- First gear of a micro servo, fixed on the motor's shaft.
- Shaft: 0.8 mm, hardened, standing 1.0 out of the motor's front face (z 0). A knurl of 0.88 runs from z 0.1 to 0.9.
- Mate: a steel wheel with 44 teeth, module 0.15, 20°, profile shift -0.35, already thinned by 0.03 for backlash. Its teeth span z 0.15 to 0.55, and its axis is 4.275 mm away. The step must be close to 3.4 : 1.
- Another wheel passes overhead at z 1.35.
- Torque up to 1.8 N·mm, both ways, at up to 35,000 rpm, in grease.
- The maker's finest hob is module 0.3.
- 10,000 a year.

The centre distance gives 2 x 4.275 / 0.15 = 57 teeth in all, so 13 are left for this gear. At 20° so few would be undercut; a shift of +0.35 avoids that and cancels the wheel's, so the distance stays standard.

Module 0.15 is finer than the maker can hob, so the pinion is moulded in 16MnCr5 powder and sintered. The mould cores a smaller hole, which is drilled out to 0.8.

The teeth are case-hardened, but the bore isn't, because the shaft's knurl has to bite into it. Soft teeth wouldn't do: 1.8 N·mm at a pitch radius of 0.975 is under 2 N, but on a face of 0.4 it presses the flanks with about 830 MPa, and unhardened 16MnCr5 bears some 600 even briefly. So the blank is carburised 0.05 deep with its hole still at 0.6, then drilled, which takes the case out of the bore, and only then hardened. The bore ends at about 400 HV, still well below the hardened shaft. The root circle of 1.68 leaves a rim of 0.44 to carry the press fit.

The length of 0.8 covers the whole knurl, twice the width of the wheel, and stays 0.45 below the one overhead. A 0.1 chamfer leads the shaft in.

The part in OpenSCAD (millimetres):

```openscad
// Motor pinion. z = 0 is its lower end, 0.1 above the motor's front face.

$fn = 96;
eps = 0.01;

fine_break = 0.1;
gear_module = 0.15;
pressure_angle = 20;
teeth = 13;
shift = 0.35;     // in modules
addendum = 1;     // in modules
dedendum = 1.25;  // in modules
motor_pinion_l = 0.8;
motor_shaft_d = 0.8;

flank_steps = 12;
root_steps = 24;

tip_d = gear_module * (teeth + 2 * addendum + 2 * shift);
root_d = gear_module * (teeth - 2 * dedendum + 2 * shift);
base_d = gear_module * teeth * cos(pressure_angle);
pitch = 360 / teeth;

function polar(r, angle) = r * [cos(angle), sin(angle)];

function roll(r) = acos(min(base_d / 2 / r, 1));

// Half the angle that an involute tooth takes up at radius r.
function half_tooth(r) =
    let (thickness = gear_module * (PI / 2 + 2 * shift * tan(pressure_angle)))
    (thickness / (gear_module * teeth) + tan(pressure_angle) - tan(roll(r))) * 180 / PI
        - pressure_angle + roll(r);

// The radius at which the flanks run tangentially into one full round at the root.
function flank_foot(low = max(base_d, root_d) / 2, high = tip_d / 2) =
    high - low <= 1e-5 ? high :
    let (
        r = (low + high) / 2,
        gap = pitch / 2 - half_tooth(r),
        bottom = r * (cos(roll(r)) - sin(gap)) / cos(roll(r) + gap)
    )
    bottom < root_d / 2 ? flank_foot(r, high) : flank_foot(low, r);

// The round between the tooth on +x and the next one, without its end points.
function root_round(foot_r) =
    let (
        gap = pitch / 2 - half_tooth(foot_r),
        root_r = root_d / 2,
        centre = (foot_r * foot_r - root_r * root_r) / (2 * (foot_r * cos(gap) - root_r)),
        half_arc = 180 - atan2(foot_r * sin(gap), foot_r * cos(gap) - centre)
    )
    [for (k = [1 : root_steps - 1])
        polar(centre, pitch / 2)
            + polar(centre - root_r, pitch / 2 + 180 + half_arc * (1 - 2 * k / root_steps))];

// A spur gear's outline with round roots, and a tooth on +x.
module gear_outline() {
    foot_r = flank_foot();
    tip_r = tip_d / 2;
    radii = [for (k = [0 : flank_steps]) foot_r + (tip_r - foot_r) * pow(k / flank_steps, 1.5)];
    tooth = concat(
        [for (r = radii) polar(r, -half_tooth(r))],
        [[tip_r, 0]],
        [for (k = [flank_steps : -1 : 0]) polar(radii[k], half_tooth(radii[k]))],
        root_round(foot_r)
    );
    polygon([
        for (k = [0 : teeth - 1], p = tooth)
            let (a = k * pitch)
            [p[0] * cos(a) - p[1] * sin(a), p[0] * sin(a) + p[1] * cos(a)]
    ]);
}

// A bore with a lead-in from below.
module gear_bore(bore, length) {
    rotate_extrude()
        polygon([
            [0, -eps],
            [bore / 2 + fine_break + eps, -eps],
            [bore / 2, fine_break],
            [bore / 2, length + eps],
            [0, length + eps]
        ]);
}

difference() {
    linear_extrude(motor_pinion_l) gear_outline();
    gear_bore(motor_shaft_d, motor_pinion_l);
}
```
